Covers the wheels inside each track of a pool robot. Datum: a plane 1 mm outside the track's edge, with the large wheel's axis as origin, x toward the small wheel, depths inward, in millimetres.
- Small wheel at x 368.9; its hub disc, 38 across, stands 1 out of the plane.
- Track: its belt's outside has radii of 67 and 42.7 round the wheels; the cleats stay free.
- A cap, 122 across, turns with the large wheel, its rim 5 outside the plane; the wheel's end play lets it 0.4 further in, and its own play on the wheel 0.1 more. Its tongues, 47 across, pass inward.
- Chassis spigots: 7.3 across, 7 long, with shoulders 44 deep, at (122,±26) and (255,±18).
- Chassis windows: 14.6 wide, x 169.9–173.1 and 232.9–236.1, in a wall whose back is 49.8 deep.
- Once the cap has been prised off with a screwdriver, it comes off without tools; a hand reaches the windows from inside.
- Sun, chlorine, knocks. One part for left and right: 40,000 a year.

The layout is symmetrical about the line between the wheels. If the cover is too, one moulding fits both sides, turned round.

It is a shallow teardrop shell in ASA, 3 thick and 8 high, with radii of 65.5 and 42, just inside the belt's outside, so the cleats run free. A round recess takes the turning cap, with 1 under its rim and 0.7 round it. A gap of 0.5 under the rim would be too little: the play of wheel and cap, 0.4 + 0.1, would take up all of it, and the cap could rub on the recess. So the recess's floor lies 4 above the cover's rim (COVER_SEAT), and 1 − 0.5 = 0.5 stays free. A hole of 54.6 lets the tongues through.

Four hollow posts reach down to the spigots' shoulders and take the knocks. Their bores of 7.6 place the cover. Two clips, 14 wide, hold it: they hook behind the far edges of the two windows by 0.8. The arms are over 50 long, so bending them out costs about 1.5 × 3 × 0.95 / 56² = 0.14% of strain, and they survive many removals. Ribs under the roof stiffen it round the clips. Slides form the barbs.

The model, in build123d:

```python
"""Side cover. The same piece on both sides; z = 0 on its rim, in the brief's plane, and points outward, so that depths are negative; x toward the small wheel.
Names in _X count from the robot's middle, those in _Z from the pool's floor."""

import math
from build123d import *

DRAFT = 0.6  # least draft of the mouldings; the small radii at the roots of their ribs are left out
BELT = 4.2
CLEAT_HIGH = 3
PITCH, TRACK_TEETH, DRIVE_TEETH, REAR_TEETH = 8.5, 126, 48, 30  # inner teeth, two to a cleat
DRIVE_R, REAR_R = (teeth * PITCH / math.tau for teeth in (DRIVE_TEETH, REAR_TEETH))
AXLE_Z, REAR_Z = (r + BELT / 2 + CLEAT_HIGH for r in (DRIVE_R, REAR_R))
SLACK = TRACK_TEETH * PITCH - math.pi * (DRIVE_R + REAR_R)
WHEELBASE = (SLACK + math.sqrt(SLACK**2 - 16 * (DRIVE_R - REAR_R) ** 2)) / 4  # what the track's length leaves between the axles
TILT = math.atan((DRIVE_R - REAR_R) / WHEELBASE)
CAP_RING_R = 23.3
CAP_R = 61
COVER_X, COVER_HIGH, COVER_WALL, COVER_R, COVER_REAR_R, COVER_SEAT = 193, 8, 3, 65.5, 42, 4  # the seat lies 1 under the turning cap, whose play is 0.5
COVER_PEGS = [(122, 26), (122, -26), (255, 18), (255, -18)]  # along and across the cover
COVER_CLIPS, CLIP_WIDE, BARB, PEG_X = (170, 236), 14, 0.8, 149  # a hand frees the clips from inside the chassis
DECK_Z = 100
CHASSIS_WALL = 4.1
SIDE_X = 147.8


def lean(height, draft=DRAFT):
    return abs(height) * math.tan(math.radians(draft))


def post(x, y, d, z0, z1, draft=DRAFT):
    """A round boss or hole, d across at z0, that narrows toward z1."""
    plane = Plane((x, y, z0), x_dir=(1, 0, 0), z_dir=(0, 0, z1 - z0))
    return Solid.make_cone(d / 2, d / 2 - lean(z1 - z0, draft), abs(z1 - z0), plane) if draft else Solid.make_cylinder(d / 2, abs(z1 - z0), plane)


def pad(x0, x1, y0, y1, z0, z1, r=0, draft=DRAFT):
    """A block, rib or pocket with that outline at z0, and corners of radius r, that narrows toward z1."""
    with BuildPart() as block:
        with BuildSketch():
            with Locations(((x0 + x1) / 2, (y0 + y1) / 2)):
                RectangleRounded(abs(x1 - x0), abs(y1 - y0), r) if r else Rectangle(abs(x1 - x0), abs(y1 - y0))
        extrude(amount=abs(z1 - z0), taper=draft)
    return Pos(0, 0, z0) * (block.part if z1 > z0 else block.part.mirror(Plane.XY))


def teardrop(r0, r1, long):
    """Two circles, at the origin and at +x, joined by their tangents."""
    angle = math.acos((r0 - r1) / long)
    (x0, y0), (x1, y1) = ((x + r * math.cos(angle), r * math.sin(angle)) for x, r in ((0, r0), (long, r1)))
    with BuildSketch() as outline:
        with BuildLine():
            Line((x1, y1), (x0, y0))
            ThreePointArc((x0, y0), (-r0, 0), (x0, -y0))
            Line((x0, -y0), (x1, -y1))
            ThreePointArc((x1, -y1), (long + r1, 0), (x1, y1))
        make_face()
    return outline.sketch


AXLES_APART = math.hypot(WHEELBASE, DRIVE_R - REAR_R)


def cover_body(inset):
    outline = Pos(0, 0, -inset / 4) * teardrop(COVER_R - inset, COVER_REAR_R - inset, AXLES_APART)
    with BuildPart() as body:
        extrude(outline, amount=COVER_HIGH - 0.75 * inset, dir=(0, 0, 1), taper=1)
        fillet(body.faces().sort_by(Axis.Z)[-1].edges(), 6.5 - inset)
        add(post(0, 0, 2 * (CAP_R + 0.7 + inset), COVER_HIGH + 1, COVER_SEAT - inset, 1), mode=Mode.SUBTRACT)
    return body.part


def clip_catch(along):
    """Where a clip's barb lies behind the chassis's wall, in the cover's z."""
    return SIDE_X - CHASSIS_WALL - lean(DECK_Z - AXLE_Z + along * math.sin(TILT) + CLIP_WIDE / 2) - 0.05 - COVER_X


roof = COVER_HIGH - COVER_WALL / 2
with BuildPart() as cover:
    add(cover_body(0))
    add(cover_body(COVER_WALL), mode=Mode.SUBTRACT)
    add(post(0, 0, 2 * CAP_RING_R + 8, 0, COVER_HIGH, 0), mode=Mode.SUBTRACT)
    # four posts, two clips and the ribs between them
    add([post(x, y, 12, roof, PEG_X - COVER_X) for x, y in COVER_PEGS])
    add([pad(80, 310, y - 0.8, y + 0.8, roof, -3) for y in (-9.6, 9.6)] + [pad(x - 0.8, x + 0.8, -9.6, 9.6, roof, -2) for x in (110, 145, 203, 270)])
    for along, way in zip(COVER_CLIPS, (-1, 1)):
        catch, tip = clip_catch(along), BARB + 0.15
        with BuildPart(mode=Mode.PRIVATE) as clip:
            with BuildSketch(Plane.XZ):
                arm = [(1.3, roof), (0, catch), (tip, catch), (tip - 0.05, catch - 0.8), (-0.8, catch - 5), (-1.8, catch - 5), (-2.5, roof)]
                Polygon(*[(along + way * x, z) for x, z in arm[::-way]], align=None)
            extrude(amount=CLIP_WIDE, both=True)
            add(pad(along - 9, along + 9, -CLIP_WIDE / 2 - 0.4, CLIP_WIDE / 2 + 0.4, roof, catch - 6), mode=Mode.INTERSECT)
        add(clip.part)
    add([post(x, y, 7.6, PEG_X - COVER_X, COVER_HIGH - COVER_WALL - 0.2) for x, y in COVER_PEGS], mode=Mode.SUBTRACT)
    add([post(x, y, 8.8, PEG_X - COVER_X, PEG_X - COVER_X + 0.7, 45) for x, y in COVER_PEGS], mode=Mode.SUBTRACT)

result = cover.part
```
